The upper housing of a sealed servo closes its gear chamber, guides the output shaft and hangs the whole servo in a bracket. From the middle of its lower joint face, it takes a 22 × 7 mm bearing with a 0.15 mm shim at x 16.5, starting 17.7 mm up and loaded to 1,800 N; a 7.99 mm shaft with an 8 × 1.5 mm sealing ring above that; a 5 mm pin at x −1, reaching 23.2 mm; and an 8 × 4 mm bush at x −16, from 17.7 mm. Below, a round-ended deck of 60 × 29 mm enters by 1.5 mm with a 1 mm ring round it, two 2 mm dowels stand at (25.5, 14) and (−25.5, −14), and M2.5 screws pass at (±29.3, ±13.6). The bracket, with a 66 × 35 mm opening, rests 10.5 mm up on M5 bolts at 77 × 22 mm and takes 17.7 N·m. A horn turns above 28.5 mm. It is sealed to IP67, for half an hour under 1 m of water; 1,200 a year.

Each M5 bolt carries 17.7 / (4 × 0.040) = 111 N from the torque, and the bearing presses on its seat with 1,800 / (22 × 7) = 12 MPa. Aluminium 6061-T6 carries both. At 1,200 a year it is milled from a sawn block in two set-ups, with chamber, bearing, pin, bush and dowel seats all cut from below in the first.

The body is 64 × 33 mm, 1 mm clear of the opening on each side, and the ears are 4 mm thick. The chamber follows the deck with 0.05 mm of play and leaves side walls of 1.95 mm. A 0.8 mm rebate squeezes the joint ring by a fifth.

The shaft ring sits in a closed 10.5 mm groove inside a 17 mm boss, squeezed 16%. The boss lets the roof over the bearing stay low, at 0.95 mm thick. Two pockets lighten the rest of the roof.

CAD program (FreeCAD, mm):

```python
"""Top case. The origin lies 42.5 mm below the middle of its lower joint face."""

import math
import FreeCAD as App
import Part
from FreeCAD import Vector

LENGTH, WIDTH, CORNER_R = 64, 33, 2.5
UPPER_SEAM = 42.5
TOP = 67
PAD_TOP = 68.3
BOSS_TOP = 70.8
BREAK, SEAM_BREAK = 0.3, 0.2  # lead-ins and broken edges
OUTPUT_X = 16.5
SCREW_X = 29.3
SCREW_Y = 13.6
SCREW_HOLE = 2.7
RELIEF_R = 2.8
UPPER_RELIEF = 63.4
LEDGE_BREAK, LEDGE_RUNOUT = 0.2, 0.6  # the bevel of the upper floors ends short of the pocket walls
SCREWS = [(sx * SCREW_X, sy * SCREW_Y) for sx, sy in ((1, 1), (-1, 1), (-1, -1), (1, -1))]
EAR_SPAN, EAR_BOTTOM, EAR_TOP, EAR_R, EAR_BREAK, EAR_FILLET = 89, 49, 53, 3, 0.4, 1
MOUNT_X, MOUNT_Y, MOUNT_D = 77, 22, 5.5  # four M5 bolts on 77 x 22
EDGE_BEVEL = 1.2
PAD_R, PAD_END, PAD_END_R, PAD_TAPER, PAD_BEVEL = 12, -28.5, 5, 5.5, 0.7
RAMP_START, RAMP_DROP = -21, 1.1
BOSS_D, BOSS_BEVEL, BOSS_FILLET, BOSS_BORE, BOSS_MOUTH = 17, 0.6, 0.5, 8.2, 9.3
SEAL_Z = 68.85
SEAL_GROOVE_D = 10.5
SEAL_GROOVE = 1.8
MARK_X, MARK_D, MARK_DEPTH = 29.2, 1.1, 0.3  # two index dots on the centre line
CEILING, DECK_PLAY = 60.2, 0.05  # gear chamber
ROOF_POCKET, ROOF_POCKET_AT = (26, 8, 5.3), (-6.5, 9.8)  # two pockets that lighten its roof
REBATE_WIDTH, REBATE_DEPTH = 0.8, 1.3  # for the 1 mm upper case ring
DECK_LENGTH = 60
DECK_WIDTH = 29
DOWEL_DEPTH = 3.5
DOWELS = [(25.5, 14), (-25.5, -14)]
DOWEL_FREE = 2.03
PINION_2, WHEEL_3 = (0.5, 12), (0.5, 48)  # module, teeth
PINION_3, OUTPUT_WHEEL = (0.7, 13), (0.7, 37)
STAGES = [(PINION_2, WHEEL_3), (PINION_3, OUTPUT_WHEEL)]
DISTANCES = [pinion[0] * (pinion[1] + wheel[1]) / 2 for pinion, wheel in STAGES]
CENTRE_X = OUTPUT_X - DISTANCES[1]
GEAR_2_X = CENTRE_X - DISTANCES[0]
PIN_FREE = 5.02
PIN_SOCKET = 6
BUSH_D = 8
BUSH_LENGTH = 4
UPPER_BEARING = (8, 22, 7)
OUTPUT_SHIM = (16, 21.9, 0.15)  # behind the upper outer ring; its thickness is picked to leave the end play
BEARING_PRESS = 0.005  # M6 seats for the outer rings
UPPER_SEAT = (UPPER_BEARING[1] - BEARING_PRESS, UPPER_BEARING[2] + OUTPUT_SHIM[2])


def prism(points, way):
    """A closed polygon extruded along a vector."""
    return Part.Face(Part.makePolygon(points + points[:1])).extrude(way)


def rounded_box(length, width, r, z, height, x=0, y=0):
    """An upright block with rounded corners, centred on x, y and standing on z."""
    box = Part.makeBox(length, width, height, Vector(x - length / 2, y - width / 2, z))
    return box.makeFillet(r, [e for e in box.Edges if e.BoundBox.ZLength > height / 2])


def slot(length, width, z, height, x=0, y=0):
    """An upright block with round ends, centred on x, y and standing on z."""
    r = width / 2
    s = length / 2 - r
    a, b = Vector(x - s, y - r, z), Vector(x + s, y - r, z)
    c, d = Vector(x + s, y + r, z), Vector(x - s, y + r, z)
    wire = Part.Wire([
        Part.LineSegment(a, b).toShape(),
        Part.Arc(b, Vector(x + s + r, y, z), c).toShape(),
        Part.LineSegment(c, d).toShape(),
        Part.Arc(d, Vector(x - s - r, y, z), a).toShape(),
    ])
    return Part.Face(wire).extrude(Vector(0, 0, height))


def seat(x, y, z, steps, way, lead=BREAK):
    """A stepped bore with a lead-in, entered at z and running up (1) or down (-1); steps are (diameter, depth)."""
    points, depth = [(0, 0), (steps[0][0] / 2 + lead, 0)], lead
    for d, end in steps:
        points += [(d / 2, depth), (d / 2, end)]
        depth = end
    points += [(0, depth), (0, 0)]
    half = Part.Face(Part.makePolygon([Vector(x + r, y, z + way * h) for r, h in points]))
    return half.revolve(Vector(x, y, z), Vector(0, 0, 1), 360)


def case_block(z, height):
    return rounded_box(LENGTH, WIDTH, CORNER_R, z, height)


def deck_block(grow, height):
    return slot(DECK_LENGTH + 2 * grow, DECK_WIDTH + 2 * grow, UPPER_SEAM, height)


def corner_reliefs(z, height, inset=0):
    """Four pockets round the screw heads, open to both sides."""
    size = 4 * RELIEF_R - 2 * inset
    return [rounded_box(size, size, RELIEF_R - inset, z, height,
                        x + math.copysign(RELIEF_R, x), y + math.copysign(RELIEF_R, y)) for x, y in SCREWS]


def pad_block():
    taper = math.radians(PAD_TAPER)
    x, y = OUTPUT_X - PAD_R * math.sin(taper), PAD_R * math.cos(taper)
    end = y - (x - PAD_END) * math.tan(taper)
    sides = Part.makePolygon([Vector(x, y, TOP), Vector(PAD_END, end, TOP),
                              Vector(PAD_END, -end, TOP), Vector(x, -y, TOP)])
    nose = Part.Arc(Vector(x, -y, TOP), Vector(OUTPUT_X + PAD_R, 0, TOP), Vector(x, y, TOP)).toShape()
    height = PAD_TOP - TOP
    block = Part.Face(Part.Wire(sides.Edges + [nose])).extrude(Vector(0, 0, height))
    return block.makeFillet(PAD_END_R, [e for e in block.Edges if e.BoundBox.ZLength > height / 2
                                        and e.CenterOfMass.x < PAD_END + 0.01])


def level_face(part, z):
    """The largest level face at height z."""
    faces = [f for f in part.Faces if f.BoundBox.ZLength < 0.01 and abs(f.CenterOfMass.z - z) < 0.01]
    return max(faces, key=lambda f: f.Area)


def rim(part, z):
    """The outer edges of the largest level face at height z."""
    return level_face(part, z).OuterWire.Edges


def inner_rim(part, z):
    """The edges of the opening in the largest level face at height z."""
    face = level_face(part, z)
    outer = face.OuterWire
    return [e for w in face.Wires if not w.isSame(outer) for e in w.Edges]


ears = rounded_box(EAR_SPAN, WIDTH, EAR_R, EAR_BOTTOM, EAR_TOP - EAR_BOTTOM)
ears = ears.makeChamfer(EAR_BREAK, rim(ears, EAR_TOP))

ear_roots = case_block(EAR_BOTTOM - 2 * EAR_FILLET, 2 * EAR_FILLET)
ear_roots = ear_roots.fuse(Part.makeBox(EAR_SPAN, 2 * WIDTH, EAR_FILLET,
                                        Vector(-EAR_SPAN / 2, -WIDTH, EAR_BOTTOM))).removeSplitter()
ear_roots = ear_roots.makeFillet(EAR_FILLET, inner_rim(ear_roots, EAR_BOTTOM))
ear_roots = ear_roots.common(Part.makeBox(EAR_SPAN, WIDTH, EAR_BOTTOM, Vector(-EAR_SPAN / 2, -WIDTH / 2, 0)))

pad = pad_block()
pad = pad.makeChamfer(PAD_BEVEL, rim(pad, PAD_TOP))
pad = pad.cut(prism([Vector(RAMP_START, -PAD_R, PAD_TOP), Vector(PAD_END, -PAD_R, PAD_TOP),
                     Vector(PAD_END, -PAD_R, PAD_TOP - RAMP_DROP)], Vector(0, 2 * PAD_R, 0)))
pad = pad.fuse(Part.makeCylinder(BOSS_D / 2, BOSS_TOP - PAD_TOP, Vector(OUTPUT_X, 0, PAD_TOP))).removeSplitter()
pad = pad.makeChamfer(BOSS_BEVEL, rim(pad, BOSS_TOP))
pad = pad.makeFillet(BOSS_FILLET, inner_rim(pad, PAD_TOP))

ledge = case_block(UPPER_RELIEF - 2 * LEDGE_BREAK, 2 * LEDGE_BREAK)
ledge = ledge.makeChamfer(LEDGE_BREAK, rim(ledge, UPPER_RELIEF))
ledge_bevels = [relief.cut(ledge) for relief in
                corner_reliefs(UPPER_RELIEF - 2 * LEDGE_BREAK, 2 * LEDGE_BREAK, LEDGE_RUNOUT)]

case = case_block(UPPER_SEAM, TOP - UPPER_SEAM)
case = case.cut(corner_reliefs(UPPER_RELIEF, TOP - UPPER_RELIEF)).removeSplitter()
case = case.makeChamfer(SEAM_BREAK, rim(case, UPPER_SEAM))
case = case.makeChamfer(BREAK, rim(case, TOP))
case = case.cut([prism([Vector(-LENGTH / 2, y + EDGE_BEVEL, TOP), Vector(-LENGTH / 2, y, TOP + EDGE_BEVEL),
                        Vector(-LENGTH / 2, y - EDGE_BEVEL, TOP), Vector(-LENGTH / 2, y, TOP - EDGE_BEVEL)],
                       Vector(LENGTH, 0, 0)) for y in (WIDTH / 2, -WIDTH / 2)])
case = case.cut(ledge_bevels).removeSplitter()
case = case.multiFuse([ears, ear_roots, pad]).removeSplitter()

# gear chamber, with a rebate for the case ring
case = case.cut(deck_block(REBATE_WIDTH, REBATE_DEPTH))
case = case.makeChamfer(SEAM_BREAK, inner_rim(case, UPPER_SEAM))
case = case.cut(deck_block(DECK_PLAY, CEILING - UPPER_SEAM))
case = case.cut([slot(ROOF_POCKET[0], ROOF_POCKET[1], CEILING, ROOF_POCKET[2], ROOF_POCKET_AT[0], y)
                 for y in (ROOF_POCKET_AT[1], -ROOF_POCKET_AT[1])])

# seats of bearing, pin and bush, and the bore with the groove for the shaft ring
case = case.cut([
    seat(OUTPUT_X, 0, CEILING, [UPPER_SEAT], 1),
    seat(OUTPUT_X, 0, CEILING + UPPER_SEAT[1], [(BOSS_BORE, BOSS_TOP - CEILING)], 1, SEAM_BREAK),
    seat(OUTPUT_X, 0, BOSS_TOP, [(BOSS_BORE, 1)], -1, (BOSS_MOUTH - BOSS_BORE) / 2),
    seat(CENTRE_X, 0, CEILING, [(PIN_FREE, PIN_SOCKET)], 1),
    seat(GEAR_2_X, 0, CEILING, [(BUSH_D, BUSH_LENGTH)], 1),
])
case = case.cut(Part.makeCylinder(SEAL_GROOVE_D / 2, SEAL_GROOVE, Vector(OUTPUT_X, 0, SEAL_Z - SEAL_GROOVE / 2)))
case = case.cut([seat(x, y, UPPER_SEAM, [(DOWEL_FREE, DOWEL_DEPTH)], 1, SEAM_BREAK) for x, y in DOWELS])
case = case.cut([Part.makeCylinder(SCREW_HOLE / 2, TOP, Vector(x, y, 0)) for x, y in SCREWS])
case = case.cut([seat(x, y, EAR_TOP, [(MOUNT_D, EAR_TOP - EAR_BOTTOM)], -1)
                 for x in (-MOUNT_X / 2, MOUNT_X / 2) for y in (-MOUNT_Y / 2, MOUNT_Y / 2)])
case = case.cut([Part.makeCylinder(MARK_D / 2, MARK_DEPTH, Vector(x, 0, TOP - MARK_DEPTH))
                 for x in (MARK_X, -MARK_X)])

result = case.removeSplitter()
Part.show(result)
```
